One gear has to serve two places in a toy robot: on its drive axle and on the crankshaft for its arms. Each turns a drive through 90 degrees, slowing it by 2.75.

The pinion is nylon: 8 teeth, module 0.5, 20 degrees, shifted +0.35, its tips shortened from 5.35 to 5.2 mm diameter, and 3.15 mm at its roots. Its axis crosses yours; take that crossing as datum. Its teeth run from 3 to 8 mm from your axis.

Your shaft is hexagon bar, 2 mm across flats. Two cheeks stand with their inner faces at ±4.5 mm, each with a 4.32 mm bearing. The next pieces on the shaft butt against your gear at ±6.1 mm.

The worst load is 70 mN m, when a child holds both arms. It runs greased, at up to 185 rpm. 200,000 a year.

A ratio of 2.75 on 8 teeth gives 22. I use a crown gear with face teeth: unlike a bevel pair, the pinion stays a plain spur gear and its place along its shaft does not matter.

The teeth lie between 5.4 and 6.4 mm radius, well inside the pinion's length, and leave 0.15 mm over its tips. The worst load is 70/5.9 = 12 N. On one tooth, 1.08 mm high, 1.0 mm wide and 1.38 mm thick at its root, that gives 13 N mm over 0.32 mm³, or about 41 MPa. Acetal yields near 60 MPa, runs well on nylon and hardly swells.

The mesh pushes the gear away from the pinion, so a 6.4 mm shoulder behind the web bears on the cheek, with 0.04 mm play. The 4.2 mm hub runs in the cheeks and reaches ±6.1 mm. Its bore is a hexagon of 1.97 mm, which keys it without a knurl. All teeth face one way, so the mould simply opens.

CAD program (CadQuery, mm):

```python
"""Axle crown. 22 face teeth; its pinion's axis lies in the plane z = 0. The teeth push it onto the shoulder behind its web."""

import math
import cadquery as cq

MODULE, PRESSURE_ANGLE, PINION_SHIFT, BACKLASH = 0.5, 20, 0.35, 0.06
PINION_TEETH = 8
AXLE_CROWN_TEETH = 22
WEB_T = 1.1
CROWN_ROOT, CROWN_TIP, CROWN_FACE = 2.75, 1.67, 1.0  # root and tip from the pinion's axis
GEAR_HUB_D = 4.2
GEAR_NECK_D = 6.4
THRUST_GAP = 0.04
HEX_AF, HEX_GRIP = 2, 0.03  # crankshaft and drive axle
CROWN_CHEEK_X, CROWN_HUB_X = 4.5, 6.1  # each axle crown runs between two cheeks; wheels and cranks are pressed up to its hub


def turned(profile):
    """A profile of (r, along) revolved about the z axis."""
    return cq.Workplane("XZ").polyline(profile).close().revolve(360, (0, 0), (0, 1))


def involute(angle):
    return math.tan(angle) - angle


def half_tooth(teeth, shift, r):
    """Half the angle that a tooth takes at radius r."""
    alpha, pitch = math.radians(PRESSURE_ANGLE), MODULE * teeth / 2
    thick = MODULE * (math.pi / 2 + 2 * shift * math.tan(alpha)) - BACKLASH
    return thick / 2 / pitch + involute(alpha) - involute(math.acos(min(pitch * math.cos(alpha) / r, 1)))


def crown_tooth(teeth, root_z):
    """One face tooth for the 8-tooth pinion: a rack tooth whose pressure angle grows with the radius."""
    inner, sections = MODULE * teeth / 2 - 0.1, []
    tip_z = root_z + CROWN_ROOT - CROWN_TIP
    for r in (inner, inner + CROWN_FACE):
        rolling = r * PINION_TEETH / teeth
        slope = math.tan(math.acos(MODULE * PINION_TEETH / 2 * math.cos(math.radians(PRESSURE_ANGLE)) / rolling))
        half = math.pi * r / teeth - rolling * half_tooth(PINION_TEETH, PINION_SHIFT, rolling) - BACKLASH
        foot, top = half + (CROWN_ROOT - rolling) * slope, half + (CROWN_TIP - rolling) * slope
        points = [(r, -foot, root_z), (r, foot, root_z), (r, top, tip_z), (r, -top, tip_z)]
        sections.append(cq.Wire.makePolygon([cq.Vector(*p) for p in points], close=True))
    return cq.Solid.makeLoft(sections, True)


def hex_bore(start, end):
    """A press fit on the hexagonal bar, with a lead-in at its lower end."""
    corner = HEX_AF / math.sqrt(3)
    bore = (
        cq.Workplane(cq.Plane(origin=(0, 0, start), xDir=(0, 1, 0), normal=(0, 0, 1)))
        .polygon(6, (HEX_AF - HEX_GRIP) * 2 / math.sqrt(3))
        .extrude(end - start)
    )
    return bore.union(turned([(0, start), (corner + 0.1, start), (corner - 0.3, start + 0.6), (0, start + 0.6)]))


back, front, r = THRUST_GAP - CROWN_CHEEK_X, CROWN_CHEEK_X - 0.2, GEAR_HUB_D / 2
web_r = MODULE * AXLE_CROWN_TEETH / 2 + CROWN_FACE + 0.05

gear = turned([
    (0, -CROWN_HUB_X), (r, -CROWN_HUB_X), (r, back), (GEAR_NECK_D / 2, back),
    (GEAR_NECK_D / 2, -CROWN_ROOT - WEB_T), (web_r, -CROWN_ROOT - WEB_T), (web_r, -CROWN_ROOT), (r + 0.55, -CROWN_ROOT),
    (r + 0.45, front), (r, front), (r, CROWN_HUB_X), (0, CROWN_HUB_X),
])

tooth = cq.Workplane(obj=crown_tooth(AXLE_CROWN_TEETH, -CROWN_ROOT))
for k in range(AXLE_CROWN_TEETH):
    gear = gear.union(tooth.rotate((0, 0, 0), (0, 0, 1), (k + 0.5) * 360 / AXLE_CROWN_TEETH))

result = gear.cut(hex_bore(-CROWN_HUB_X, CROWN_HUB_X))
```
